- Top end of a vacuum gripper's post; it joins the tool to an assist arm and passes air across the joint.
- Datum: the flange axis and the arm's flat mating face.
- Arm side, to ISO 9409-1-125-6-M10: six M10 screws come down through the arm on a 125 mm circle, the first at 30°; 80 mm pilot; 10 mm dowel on the same circle at 180°.
- Air crosses at 52 mm radius: supply at 0°, signals at −60°, 60° and 120°. Below, they take a G1/4 and three G1/8 fittings.
- Post: 60 mm square tube, corner radius 6 mm, central and square to the flange, sides facing 0° and 90°.
- Load: 140 kg hanging, with 550 N m of bending.
- Up to 0.7 MPa, dusty hall, 40 a year.

Screws that come from above need threads here, so the M10 holes are tapped through 16 mm of S235. The worst screw sees 4 × 550 / (6 × 0.125) + 1,370 / 6 = 3.2 kN, which 15 mm of thread carries easily.

The blank is turned to 150 mm diameter, with a pilot 4 mm high and 0.04 mm under size. A 61 mm square pocket, 3 mm deep, centres the post and sets its angle before welding. A 20 mm central hole vents the tube.

Each air port has an O-ring seat in the top face, 19.5 mm wide and 1.4 mm deep. A 1.8 mm cord is squeezed by 0.4 mm, or 22%. The seats lie between the screws and clear the pilot by 2 mm.

Welding distorts a flange, so face, pilot, seats and holes are finished afterwards, with the flange axis square to the post's pivot, which runs along 90°.

The model, in build123d:

```python
"""Wrist flange. The supply (G1/4) and three signals (G1/8) pass through it, each sealed against the arm by an O-ring.

z = 0 is the underside, on the post's side; the arm's mating face is at z = 16."""

from math import cos, radians, sin
from build123d import *

PZ = (0, 0, 1)
NZ = (0, 0, -1)
ON_BASE = (Align.CENTER, Align.CENTER, Align.MIN)
M10 = (10, 1.5, 8.5)
G18 = (9.73, 0.907, 8.8)
G14 = (13.16, 1.337, 11.8)
EDGE = 0.5
BOSS_EDGE = 1
TUBE, TUBE_R = 60, 6
SEAT_PLAY = 1
FLANGE_SEAT = 3
FLANGE_D, FLANGE_T, FLANGE_PCD, FLANGE_PILOT, FLANGE_PILOT_H, FLANGE_DOWEL, FLANGE_VENT = 150, 16, 125, 80, 4, 10, 20
FLANGE_BOLTS, FLANGE_FIRST_BOLT, PILOT_PLAY = 6, 30, 0.04
PORT_X, SIGNAL_ANGLE, RUN_ANGLE, PERMIT_ANGLE = 52, -60, 60, 120
PORT_SEAT_D = 19.5
PORT_SEAT_DEPTH = 1.4


def at(origin, z=PZ, x=None):
    return Plane(origin, x_dir=x, z_dir=z).location


def polar(r, angle):
    return r * cos(radians(angle)), r * sin(radians(angle))


FLANGE_BOLT_AT = [polar(FLANGE_PCD / 2, FLANGE_FIRST_BOLT + k * 360 / FLANGE_BOLTS) for k in range(FLANGE_BOLTS)]
FLANGE_DOWEL_AT = polar(FLANGE_PCD / 2, 180)
FLANGE_PORTS = [(polar(PORT_X, 0), G14), *[(polar(PORT_X, angle), G18) for angle in (SIGNAL_ANGLE, RUN_ANGLE, PERMIT_ANGLE)]]

with BuildPart() as part:
    Cylinder(FLANGE_D / 2, FLANGE_T, align=ON_BASE)
    chamfer(part.edges().filter_by(GeomType.CIRCLE), BOSS_EDGE)
    Cylinder((FLANGE_PILOT - PILOT_PLAY) / 2, FLANGE_T + FLANGE_PILOT_H, align=ON_BASE)
    chamfer(part.edges().sort_by(Axis.Z)[-1], BOSS_EDGE)
    with Locations((0, 0, FLANGE_T + FLANGE_PILOT_H)):
        CounterSinkHole(FLANGE_VENT / 2, FLANGE_VENT / 2 + EDGE, counter_sink_angle=90)
    with BuildSketch():
        RectangleRounded(TUBE + SEAT_PLAY, TUBE + SEAT_PLAY, TUBE_R + SEAT_PLAY / 2)
    extrude(amount=FLANGE_SEAT, mode=Mode.SUBTRACT)
    for places, d in ((FLANGE_BOLT_AT, M10[0]), ([FLANGE_DOWEL_AT], FLANGE_DOWEL)):
        with Locations(*[at((*place, z), way) for place in places for z, way in ((FLANGE_T, PZ), (0, NZ))]):
            CounterSinkHole(d / 2, d / 2 + EDGE, counter_sink_angle=90)
    for place, size in FLANGE_PORTS:
        with Locations((*place, FLANGE_T)):
            Hole(PORT_SEAT_D / 2, PORT_SEAT_DEPTH)
            with Locations((0, 0, -PORT_SEAT_DEPTH)):
                CounterSinkHole(size[0] / 2, size[0] / 2 + EDGE, counter_sink_angle=90)

result = part.part
```
